- Front end of a servo motor: bolts the motor to the machine and holds the shaft's front bearing.
- Datum: mounting face, z = 0, rearward positive.
- Machine side: 110 mm bore for a 3.5 mm spigot; four M8 screws on a 130 mm circle at 45 degrees; 126 mm square.
- Bearing: 62 mm outside, z = 7 to 23, held both ways. It brings 1220 N radially and 385 N axially, at up to 105 C.
- A pulley's boss turns right at z = 0, in front of the bearing.
- Behind, at z = 20: a ring with a 100 mm register 3.5 mm long, open behind, four M6 threads on a 123 mm circle (60 degrees and every 90) and a 4 mm pin at radius 58, at the top.
- Coil ends start at z = 26.5.
- Torque 26 N m. IP64, in air up to 40 C.
- 20,000 a year.

The part joins a bearing seat to two registers, and at 20,000 a year an A380 die casting gets there with little cutting. Spigot and bearing seat both open to the front, so one chucking can finish them true to each other.

The bearing sits against a 3 mm lip with a 55 mm bore, and a circlip in a 65 mm groove holds it from the front. The hub starts at z = 1.5, which keeps it clear of the pulley, and ends at 26, short of the coils. A 4.5 mm web with eight ribs ties the hub to the rim.

Solid corners would freeze porous, so pockets are cored beside the mounting holes and screws, and curved slots run along each side. The rear pilot is 99.97 mm across, which leaves 0.03 mm of play, and 3 mm long, so it ends inside the ring's register. Mounting holes are 9 mm, spot-faced behind for the screw heads or nuts.

CAD program (build123d, mm):

```python
"""Flange."""

from math import radians, sqrt, tan
from build123d import *

AXIS_HEIGHT = 63
FLANGE_LEN = 20
RING_LEN = 20
RING_OUTLINES = {0: (62.3, 58.3, 37.2, 9, 1.5), 10: (62.7, 59.6, 37.7, 9, 1.8), RING_LEN: (AXIS_HEIGHT, 60.3, 38, 9, 2)}
STOCK = 0.6
DRAFT = 2
CAST_FILLET = 1.2
LEAD_IN = 0.5
EDGE_BREAK = 0.3
PILOT_PLAY = 0.03
DRILL_POINT = 140
PLATE, PLATE_DRAFT, PLATE_STEP = 10, 0.25, 0.25
FLANGE_CROWN, FLANGE_CORNER = 175, 9
SPIGOT_D, SPIGOT_LEN = 110, 3.5
MOUNT_PCD, MOUNT_D, MOUNT_SPOT_D, MOUNT_SPOT = 130, 9, 15, 0.3
PANEL_LEN, PANEL_WIDE, PANEL_DEEP, PANEL_BEVEL = 10, 37, 0.7, 1
RECESS_D, WEB_AT, WEB = 104, 13.5, 4.5
HUB_D, HUB_LEN, HUB_LIP_D = 71, 26, 55
HUB_AT = 1.5  # a pulley on the shaft's shoulder runs clear of the bearing hub
REGISTER_D, REGISTER_LEN, REGISTER_WALL = 100, 3, 3
RIB, FLANGE_RIBS = 3, 8
CORNER_CORE_D, CORNER_CORE_PCD, CORNER_CORE_ASIDE = 4, 117, 6.5  # pockets beside each mounting hole
SCREW_CORE_D, SCREW_CORE_PCD, SCREW_CORE_ANGLE = 3.5, 112.6, 55.5  # beside each flange screw
BOLT_PCD = 123
BOLT_HOLE = 6.6
TIE_ANGLE = 30
FLANGE_SCREW_ANGLE = 60
COUNTERBORE_D, COUNTERBORE_DEEP = 10.5, 7
CORE_OUT_R, CORE_OUT_WIDE, CORE_OUT_FROM, CORE_OUT_TO, CORE_OUT_D, CORE_OUT_FLOOR = 57, 4.8, 6.5, 19, 9.5, 4
DOWEL_D = 4
DOWEL_PCD = 116
DOWEL_DEEP = 7
FRONT_BEARING, FRONT_BEARING_AT = (30, 62, 16), 7
BORE_CLIP_GROOVE, BORE_CLIP_SLOT, BORE_CLIP_T = 65, 2.15, 2  # DIN 472


def slope(length, angle=DRAFT):
    return length * tan(radians(angle))


def four(diameter, angle):
    return PolarLocations(diameter / 2, 4, angle)


def half_section(*points):
    """The outline (radius, z) of a round piece."""
    with BuildSketch(Plane.XZ) as section:
        with BuildLine():
            Polyline(*points, close=True)
        make_face()
    return section.sketch


def taper(d, start, end, angle=DRAFT):
    """A drafted round from z = start, where it is d across, narrowing toward z = end."""
    with BuildPart() as cone:
        revolve(half_section((0, start), (d / 2, start), (d / 2 - slope(abs(end - start), angle), end), (0, end)), Axis.Z)
    return cone.part


def drilled(d, depth, mouth=0, mouth_depth=0):
    """A blind hole from z = 0 down with the drill's point; its first length is tapped or reamed to the mouth's size."""
    first = [(mouth / 2, 0), (mouth / 2, -mouth_depth), (d / 2, -mouth_depth)] if mouth else [(d / 2, 0)]
    with BuildPart() as hole:
        revolve(half_section((0, 0), *first, (d / 2, -depth), (0, -depth - slope(d / 2, 90 - DRILL_POINT / 2))), Axis.Z)
    return hole.part


def broken_hole(d, length):
    """A through hole from z = 0 up, with both mouths chamfered."""
    r, c = d / 2, EDGE_BREAK
    with BuildPart() as hole:
        revolve(half_section((0, 0), (r + c, 0), (r, c), (r, length - c), (r + c, length), (0, length)), Axis.Z)
    return hole.part


def flange_outline(z, half):
    with BuildSketch(Plane.XY.offset(z)) as outline:
        with BuildLine():
            centre = FLANGE_CROWN - half
            corner = (sqrt(2 * FLANGE_CROWN**2 - centre**2) - centre) / 2
            for quarter in range(4):
                ThreePointArc(*(Vector(p).rotate(Axis.Z, 90 * quarter) for p in ((corner, -corner), (half, 0), (corner, corner))))
        make_face()
        fillet(outline.vertices(), FLANGE_CORNER)
    return outline.sketch


def side_panels(joint, way):
    """One half of the sunk panel on both sides; it runs from the joint, where it is deepest, and ends in a bevel."""
    near, far, wide = RING_OUTLINES[0][0], RING_OUTLINES[10][0], PANEL_WIDE / 2
    rows = ((-1, near - PANEL_DEEP, wide), (PANEL_LEN - PANEL_BEVEL / 2, far - PANEL_DEEP, wide - 0.2), (PANEL_LEN + PANEL_BEVEL, far + PANEL_DEEP, wide - 0.3))
    with BuildPart() as panels:
        for side in (1, -1):
            for along, middle, half in rows:
                rim = middle - half**2 / (2 * FLANGE_CROWN)
                with BuildSketch(Plane.XY.offset(joint + way * along)):
                    with BuildLine():
                        ThreePointArc((side * rim, -half), (side * middle, 0), (side * rim, half))
                        Polyline((side * rim, half), (side * (rim + 3), half + 3), (side * (rim + 3), -half - 3), (side * rim, -half))
                    make_face()
            loft(ruled=True)
    return panels.part


def core_outs(z):
    """Two curved slots in each side keep the casting's walls thin."""
    with BuildSketch(Plane.XY.offset(z)) as slots:
        for start in (-CORE_OUT_TO, CORE_OUT_FROM):
            with PolarLocations(0, 4):
                SlotArc(CenterArc((0, 0), CORE_OUT_R, start, CORE_OUT_TO - CORE_OUT_FROM, mode=Mode.PRIVATE), CORE_OUT_WIDE)
    return slots.sketch


def flange_casting():
    bore, seat = FRONT_BEARING[1] / 2, FRONT_BEARING_AT + FRONT_BEARING[2]
    nose, tail, web_back = -SPIGOT_LEN - STOCK, FLANGE_LEN + REGISTER_LEN + STOCK, WEB_AT + WEB
    half, _, wall, hollow, _ = RING_OUTLINES[0]
    with BuildPart() as flange:
        loft([flange_outline(-STOCK, AXIS_HEIGHT), flange_outline(PLATE, AXIS_HEIGHT - PLATE_DRAFT)])
        loft([flange_outline(PLATE, AXIS_HEIGHT - PLATE_DRAFT - PLATE_STEP), flange_outline(FLANGE_LEN + STOCK, half)])
        with BuildSketch(Plane.XY.offset(PLATE)):  # corner channels for the mounting bolts
            with GridLocations(2 * wall + 40.6, 2 * wall + 40.6, 2, 2):
                RectangleRounded(40, 40, hollow - 0.3)
        extrude(amount=FLANGE_LEN, taper=-1.7, mode=Mode.SUBTRACT)
        add(side_panels(FLANGE_LEN, -1), mode=Mode.SUBTRACT)
        add(taper(SPIGOT_D + 2 * STOCK, 0, nose))
        add(taper(REGISTER_D + 2 * STOCK, FLANGE_LEN, tail))
        add(taper(HUB_D + 1, FLANGE_LEN, HUB_LEN))
        with BuildSketch(Plane.XZ) as dishes:  # front recess and the room for the coil ends
            hub, front, back, lean = HUB_D / 2, RECESS_D / 2, REGISTER_D / 2 - REGISTER_WALL, slope(WEB_AT - nose, 2.5)
            Polygon((hub, nose), (front, nose), (front - lean, WEB_AT), (hub + lean, WEB_AT), align=None)
            Polygon((hub + lean / 2, web_back), (back, web_back), (back + lean / 2, HUB_LEN), (hub, HUB_LEN), align=None)
            fillet(dishes.vertices().filter_by_position(Axis.Y, WEB_AT, web_back), CAST_FILLET)
        revolve(axis=Axis.Z, mode=Mode.SUBTRACT)
        with BuildSketch(Plane.XY.offset(web_back)):
            with PolarLocations((HUB_D + REGISTER_D - 2 * REGISTER_WALL) / 4, FLANGE_RIBS, 180 / FLANGE_RIBS):
                Rectangle((REGISTER_D - HUB_D) / 2, RIB)
        extrude(amount=WEB, taper=5)
        revolve(half_section((0, nose), (HUB_D / 2 + 1, nose), (HUB_D / 2 + 1, HUB_AT), (bore - 0.3, HUB_AT), (bore - 1.1, seat - STOCK), (HUB_LIP_D / 2 - STOCK, seat - STOCK),
                             (HUB_LIP_D / 2 - STOCK - 0.2, HUB_LEN), (0, HUB_LEN)), Axis.Z, mode=Mode.SUBTRACT)
        extrude(core_outs(FLANGE_LEN + STOCK), amount=CORE_OUT_FLOOR - FLANGE_LEN - STOCK, taper=2.5, mode=Mode.SUBTRACT)
        with four(BOLT_PCD, TIE_ANGLE):  # pockets in the flange face keep its corners from freezing porous
            add(taper(CORE_OUT_D, -STOCK, FLANGE_LEN - CORE_OUT_FLOOR, 2.5), mode=Mode.SUBTRACT)
        for side in (1, -1):
            with four(CORNER_CORE_PCD, 45 + side * CORNER_CORE_ASIDE):
                add(taper(CORNER_CORE_D, -STOCK, COUNTERBORE_DEEP, 4), mode=Mode.SUBTRACT)
        with four(SCREW_CORE_PCD, SCREW_CORE_ANGLE):
            add(taper(SCREW_CORE_D, FLANGE_LEN + STOCK, WEB_AT - 1, 4), mode=Mode.SUBTRACT)
        with four(MOUNT_PCD, 45):
            add(taper(MOUNT_D - 0.5, -STOCK, PLATE + 1), mode=Mode.SUBTRACT)
        with four(BOLT_PCD, FLANGE_SCREW_ANGLE):
            add(taper(COUNTERBORE_D + 0.6, -STOCK, COUNTERBORE_DEEP), mode=Mode.SUBTRACT)
            add(taper(BOLT_HOLE - 0.5, COUNTERBORE_DEEP, FLANGE_LEN + STOCK), mode=Mode.SUBTRACT)
    return flange.part


bore, seat, groove = FRONT_BEARING[1] / 2, FRONT_BEARING_AT + FRONT_BEARING[2], FRONT_BEARING_AT - BORE_CLIP_T
spigot, pilot, tail, c = SPIGOT_D / 2, (REGISTER_D - PILOT_PLAY) / 2, FLANGE_LEN + REGISTER_LEN, LEAD_IN
with BuildPart() as flange:
    add(flange_casting())
    revolve(half_section((45, -6), (80, -6), (80, 0), (spigot, 0), (spigot, c - SPIGOT_LEN), (spigot - c, -SPIGOT_LEN), (45, -SPIGOT_LEN)), Axis.Z, mode=Mode.SUBTRACT)
    revolve(half_section((45, tail), (pilot - c, tail), (pilot, tail - c), (pilot, FLANGE_LEN), (80, FLANGE_LEN), (80, HUB_LEN), (45, HUB_LEN)), Axis.Z, mode=Mode.SUBTRACT)
    revolve(half_section((0, HUB_AT), (bore + c, HUB_AT), (bore, HUB_AT + c), (bore, groove), (BORE_CLIP_GROOVE / 2, groove), (BORE_CLIP_GROOVE / 2, groove + BORE_CLIP_SLOT), (bore, groove + BORE_CLIP_SLOT),
                         (bore, seat), (HUB_LIP_D / 2, seat), (HUB_LIP_D / 2, HUB_LEN), (0, HUB_LEN)), Axis.Z, mode=Mode.SUBTRACT)  # bearing seat H7
    chamfer(flange.faces().filter_by(Plane.XY).sort_by_distance((0, AXIS_HEIGHT, 0))[0].outer_wire().edges(), EDGE_BREAK)
    with four(MOUNT_PCD, 45):
        add(broken_hole(MOUNT_D, PLATE - MOUNT_SPOT), mode=Mode.SUBTRACT)
    with Locations((0, 0, PLATE)), four(MOUNT_PCD, 45):
        Cylinder(MOUNT_SPOT_D / 2, 2 * MOUNT_SPOT, mode=Mode.SUBTRACT)
    with four(BOLT_PCD, FLANGE_SCREW_ANGLE):
        Cylinder(BOLT_HOLE / 2, 2 * FLANGE_LEN, mode=Mode.SUBTRACT)
    with Locations((0, DOWEL_PCD / 2, FLANGE_LEN)):
        add(drilled(DOWEL_D, DOWEL_DEEP), mode=Mode.SUBTRACT)

result = flange.part
```
